Between a humanoid robot's throat and its head, something soft has to hide the neck's servos from the front, standing on a ledge with an 80 mm hole inside a 93 mm bore, both of which end 11 mm behind the neck's axis, and rising about 90 mm in front into a 97 mm opening under the head. The head turns, nods 30° and rolls 20° above it, and at the ends of travel the jaw may push up to 10 mm into it. When the head tips fully back, a servo behind the neck comes down to 48 mm above the ledge, 46 mm behind the axis, and must not land on it; 20 are needed a year.

A bellows fixed at both ends would need a mould, and would have to follow three axes of motion. I leave the upper rim free instead, and use a length of extruded EPDM tube, 92 mm outside with a 3 mm wall. The foot is bonded on the ledge, which supports the wall's full thickness over some 208° round the front and sides; the other 152° hang free behind. As the front is the taller, the sleeve's weight lies about 8 mm in front of the axis, over the ledge, so it stands. The head's opening clears it by 2.5 mm.

Wall and material are soft enough to give way when the jaw presses in, and to spring back.

The servo behind decides the top. A square cut at the front's height would stand 11 mm into it even with the head level, when its underside is 78 mm above the ledge. I cut the tube at 27°: about 89 mm high in front and 43 mm behind, some 5 mm under the servo at its lowest. That leaves the neck partly open at the back, which I accept. A square cut and a slanted one are all the work on it.

The model, in build123d:

```python
"""Neck sleeve. A length of thin, soft tube, whose free rim the jaw presses in by up to 10 at the ends of its travel.
It is cut aslant, so that the roll servo clears its rim when the head tips back."""

from build123d import *

NECK_Z = 1585  # where neck pitch and roll cross
DECK_Z = 1469
NECK_D = 92
NECK_WALL = 3
NECK_SLANT = (1553, 27)
SCOOP = {1487: [(19, -70), (22, -40, 30), (46, 2)], 1524: [(68, -70), (70, -40, 30), (77, 2)]}  # the hollow round the neck's foot; only its lower height is used here, 1487 above the ground, which is the ledge's


def turn(profile, mode=Mode.ADD):
    """Revolves corners (diameter, z) or (diameter, z, chamfer) about z."""
    points, corners = [Vector(c[0] / 2, c[1]) for c in profile], []
    for k, (at, corner) in enumerate(zip(points, profile)):
        sides = points[k - 1], points[(k + 1) % len(points)]
        corners += [at + (p - at).normalized() * corner[2] for p in sides] if len(corner) > 2 else [at]
    revolve(Plane.XZ * Face(Wire.make_polygon(corners)), Axis.Z, mode=mode)


def ring(bore, outside, z0, z1):
    with BuildPart() as part:
        turn([(bore, z0), (outside, z0), (outside, z1), (bore, z1)])
    return part.part


X = Vector(1, 0, 0)
Z = Vector(0, 0, 1)
NECK_FOOT = min(SCOOP)

middle, angle = NECK_SLANT
with BuildPart() as part:
    add(ring(NECK_D - 2 * NECK_WALL, NECK_D, 0, NECK_Z - DECK_Z))
    split(bisect_by=Plane((0, 0, middle - NECK_FOOT), X, Z.rotate(Axis.X, -angle)), keep=Keep.BOTTOM)

result = part.part
```
